- Closes the rear of a caddy's housing, and keeps a power supply on the shelf above while the caddy is wheeled, tipped back 40°.
- Datum: the wheel axle, 12.7 mm across, in the housing's own axes, which lean 9.5° forward.
- Opening to close: rim 48 mm behind the axle, about 350 mm wide, from 64 mm below the axle to the shelf, 56 mm above it.
- The axle runs through the housing from side to side. Between the housing's walls there is about 340 mm.
- Supply: 250 mm wide, 2 kg, rear face 46 mm behind the axle, centre of mass about 70 mm above the shelf. A hood covers its top, so it has to tip out rearward.
- Allow 20 N against whatever holds it.
- Rain and splashes; 20,000 a year, fitted without extra hardware if possible.

The axle already crosses the housing, so it can hold this part too. Two cheeks reach forward inside the housing's walls and have 12.9 mm holes for the axle. The plate bears on the rim above and below the axle, so it cannot swing, and no screws are needed.

A 3 mm plate closes the opening and stands 6 mm above the shelf as a lip. From it rises a wall 70 mm high, level with the supply's centre of mass. In any tilt short of lying flat, the weight then acts on the wall below its top edge. The wall leans back 10°, which gives the supply room to tip out from under the hood.

Four ribs 2.2 mm thick and about 12 mm deep back the wall. 20 N at the top make 1.4 N m, about 7 MPa in the ribs alone. That suits moulded PP, with side pins in the mould for the axle's holes.

The model, in CadQuery:

```python
"""Housing back. It closes the pocket and hangs on the axle. Its wall stands up to the supply's centre of mass, and leans back so that the supply tips out from under the hood.
The axes are the housing's own, X forward and Z up; their origin lies 75.8 mm ahead of the axle and 77.5 mm below it."""

import math
import cadquery as cq

DRAFT, SLIGHT = 1.0, 0.5                        # degrees: walls; ribs and seats
WALL = 3.0
LEAN, POST_X = 9.5, -250
AXLE_X = -312
AXLE_D = 12.7
WHEEL_R = 89
HOUSING = [(174, -10, 0), (170, 150, 200), (154, 308, 45), (0, 374, 260)]
HOUSING_BACK = -124
HOUSING_FACE = -22
SHELF_Z = 134
SHELF_LIP = 6
RAIL_Y, RAIL_Z, RAIL_LEAN, RAIL_RIBS = 88, 204, 10, (-66, -22, 22, 66)      # the wall behind the supply


def tan(degrees):
    return math.tan(math.radians(degrees))


def both(half):
    """A whole closed outline from its right half."""
    return [*half, *((-y, z) for y, z in reversed(half)), half[0]]


def at_back(z=0):
    """A workplane on the inner face of the back, Y across and Z up."""
    return cq.Workplane("YZ", origin=(HOUSING_BACK, 0, z))


ALONG_POST = cq.Location((POST_X, 0, 0), (0, 1, 0), LEAN)
AXLE = cq.Vector(*(ALONG_POST.inverse * cq.Location((AXLE_X, 0, WHEEL_R))).toTuple()[0])    # seen from the housing's leaning axes


def housing_flank(x, z):
    """Half the housing's width, low down."""
    (wide, low, _), (narrow, high, _) = HOUSING[:2]
    return wide + (narrow - wide) * (z - low) / (high - low) + (HOUSING_FACE - x) * tan(DRAFT)


def rail_x(z):
    """The face of the wall behind the supply."""
    return HOUSING_BACK - (z - SHELF_Z) * tan(RAIL_LEAN)


def cheek(way, x, inner, half):
    """The section at x of the cheek that hangs on the axle."""
    low, high = AXLE.z - half, AXLE.z + half
    return cq.Wire.makePolygon(
        [
            cq.Vector(x, way * inner, low),
            cq.Vector(x, way * (housing_flank(x, low) - WALL - 0.2), low),
            cq.Vector(x, way * (housing_flank(x, high) - WALL - 0.2), high),
            cq.Vector(x, way * inner, high),
        ],
        close=True,
    )


rear = rail_x(RAIL_Z) - WALL

rail_outline = (
    cq.Sketch()
    .polygon(both([(RAIL_Y, SHELF_Z - 2), (RAIL_Y - 10, RAIL_Z)]))
    .vertices(">Y")
    .fillet(10)
)
rail = (
    cq.Workplane("XZ")
    .polyline([(rail_x(z) - back, z) for z, back in ((SHELF_Z, 0), (RAIL_Z + 1, 0), (RAIL_Z + 1, WALL), (SHELF_Z, WALL))])
    .close()
    .extrude(RAIL_Y + 1, both=True)
    .intersect(at_back().placeSketch(rail_outline).extrude(rear - 1 - HOUSING_BACK, taper=DRAFT))
)

# behind the wall, and inside under the shelf
outer_rib = (
    cq.Workplane("XZ")
    .polyline([
        (HOUSING_BACK - 1, SHELF_Z - 34),
        (rear, SHELF_Z),
        (rear, RAIL_Z - 8),
        (rail_x(RAIL_Z - 8) - 1, RAIL_Z - 8),
        (HOUSING_BACK - 1, SHELF_Z),
    ])
    .close()
    .extrude(2, both=True)
    .intersect(at_back().rect(2.2, 600).extrude(rear - HOUSING_BACK, taper=SLIGHT))
)
inner_rib = at_back((28 + SHELF_Z - 10) / 2).rect(2.2, SHELF_Z - 10 - 28).extrude(14, taper=SLIGHT)

back_outline = (
    cq.Sketch()
    .polygon(both([(175, 14), (172, SHELF_Z + SHELF_LIP)]))
    .vertices()
    .fillet(8)
)
back = at_back().placeSketch(back_outline).extrude(-WALL, taper=DRAFT)
for way in (-1, 1):
    sections = [cheek(way, HOUSING_BACK, 166.2, 18), cheek(way, AXLE.x + 15, 166.8, 15)]
    back = back.union(cq.Workplane(obj=cq.Solid.makeLoft(sections, True)))
back = back.union(
    cq.Workplane("YZ", origin=(HOUSING_BACK - WALL, 0, 76))
    .rarray(1, 12, 1, 9)
    .rect(300, 2)
    .extrude(-1.5)
)
back = back.union(rail)
for y in RAIL_RIBS:
    back = back.union(outer_rib.translate((0, y, 0))).union(inner_rib.translate((0, y, 0)))
back = back.union(at_back(SHELF_Z - 10).rect(320, 2.2).extrude(20, taper=SLIGHT))
back = back.cut(
    cq.Workplane("XZ", origin=(AXLE.x, 0, AXLE.z))
    .circle((AXLE_D + 0.2) / 2)
    .extrude(200, both=True)
)

result = back
```
